Under our robot's film carriage hangs a loose plate that senses a foot. Millimetres back from the carriage's wall, then sideways from the mast's centreline.

The carriage floor has corners at (0,-146), (65,-359), (179,-359), (179,-180), (240,-180), (240,-105), (430,165), (430,326), (0,326), rounded in that order to radii of 20, 58, 58, 10, 22, 30, 40, 40 and 20 mm; cover all of it. The plate hangs from studs at (31,-92), (367,170) and (31,296), pressed into 8.7 mm holes. Its underside is 10 mm below the floor.

Switches trip after 2 mm of lift. The carriage sinks at 53 mm/s and stops 85 ms later, so the plate needs 7 mm of free rise. Things stick down from the floor: flanges 86 across and 5 deep at (212,2) and (279,102), a 17.5 mm screw head at (117,-297), and 10.5 mm heads at (94,-130), (400,238), (185,-100) and (215,280). The carriage overhangs the rear axle, so weight hurts. 250 a year.

After the switches trip, the carriage sinks 53 × 0.085 = 4.5 mm further. That uses 6.5 of the 7 mm, so the thickness is settled: 10 mm less 7 leaves 3 mm.

At the brief's 10 mm, though, the plate hangs too high. The flanges reach 5 mm down, so they press on a broad foot after 5 mm of rise, 1.5 mm too soon. At the large screw head a foot tips the plate about the two far studs, and must lift it 2.9 mm there to raise the near stud by 2. With the 4.5 mm of stopping that makes 7.4 mm, but the head is 5.5 mm deep and leaves only 4.5. At the edge beyond it, 7.7 mm is needed and 7 is there. No shape of plate cures this at 10 mm, because the foot meets the flanges and the head themselves. So I ask the lead engineer to let the plate hang 14 mm below the floor, on studs of 22 mm instead of 18: that leaves 8.5 mm under the large head, 9 under the flanges and 11 elsewhere, except at the stud at (367,170). There the washer that trips the switch meets the cam of the door's lower lock after 9 mm, which is still 2.5 more than the 6.5 needed. The price is ground clearance, 14 mm instead of 18 with the carriage right down. The plate itself is the same at either height, but no studs should be pressed in until this is decided: at 10 mm it doesn't protect a foot under the flanges or the large head.

In 5052 aluminium the plate weighs about 1.5 kg, against 4.4 kg in steel. A foot lifts it with some 15 N, and its own weight brings it back down.

It has the floor's outline, so every edge is sensed. Holes of 90 mm let it rise round the flanges, 20 mm round the large screw head and 14 mm round the small ones. The two large holes leave a 30 mm bridge between them. Three holes take the pressed studs.

It is laser-cut flat, and the stud holes are drilled for a true fit. One weak spot remains: something narrower than 90 mm, right under a flange, can touch it without lifting the plate.

The part in build123d (millimetres):

```python
"""Crush plate. It rises round the bearing flanges and screw heads under the carriage.

x runs back from the rear axle, so the carriage's wall is at x = 205. z = 0 is the plate's underside.
"""

import math
from build123d import *

CUT = Mode.SUBTRACT
CLINCH = {4: 5.4, 6: 8.7}
FLANGE_D = 86
BACK_X = 205
CRUSH_T = 3
CRUSH_HANGERS = [(236, -92, -90), (572, 170, 0), (236, 296, 180)]
ROLL_AT = (322, -297)
ENTRY_AT = (299, -130)
EXIT_AT = (605, 238)
HINGE_AT = (390, -100)
DOOR_ANGLE = 56
STRETCH_AT = [(100, 35), (220, 35)]
DANCER_AT = (420, 280)


def point(place, *local):
    return tuple((place * Pos(*local)).position)


def corner(before, here, after, r):
    """Start, middle and end of the arc of radius r that rounds a corner."""
    u, v = (before - here).normalized(), (after - here).normalized()
    half = math.radians(u.get_angle(v)) / 2
    return here + u * (r / math.tan(half)), here + (u + v).normalized() * (r / math.sin(half) - r), here + v * (r / math.tan(half))


def line(*points, closed=False):
    """A wire through points (x, y) or (x, y, corner radius)."""
    spots = [Vector(*p[:2]) for p in points]
    runs = [corner(spots[k - 1], spots[k], spots[(k + 1) % len(spots)], p[2]) if len(p) > 2 and p[2] else (spots[k],) for k, p in enumerate(points)]
    edges = []
    for k, run in enumerate(runs):
        if len(run) == 3:
            edges.append(Edge.make_three_point_arc(*run))
        following = runs[(k + 1) % len(runs)][0]
        if (closed or k < len(runs) - 1) and (following - run[-1]).length > 1e-6:
            edges.append(Edge.make_line(run[-1], following))
    return Wire(edges)


def outline(*points):
    """The face inside such a wire, looking up."""
    area = sum(a[0] * b[1] - a[1] * b[0] for a, b in zip(points, points[1:] + points[:1]))
    return Face(line(*(points if area > 0 else points[::-1]), closed=True))


def holes(points, d, mode=CUT):
    """Sketch feature: a circle at each point."""
    with Locations(*points):
        Circle(d / 2, mode=mode)


DOOR = Pos(*HINGE_AT) * Rot(0, 0, DOOR_ANGLE)
ROLLERS = [point(DOOR, *p)[:2] for p in STRETCH_AT]


def floor_plan():
    x, y = ROLL_AT
    return outline((BACK_X, -146, 20), (x - 52, y - 62, 58), (x + 62, y - 62, 58), (x + 62, -180, 10), (445, -180, 22), (445, -105, 30), (635, 165, 40), (635, 326, 40), (BACK_X, 326, 20))


with BuildPart() as plate:
    with BuildSketch():
        add(floor_plan())
        holes([p[:2] for p in CRUSH_HANGERS], CLINCH[6])
        holes([ROLL_AT], 20)
        holes(ROLLERS, FLANGE_D + 4)
        holes([ENTRY_AT, EXIT_AT, HINGE_AT, DANCER_AT], 14)
    extrude(amount=CRUSH_T)

result = plate.part
```
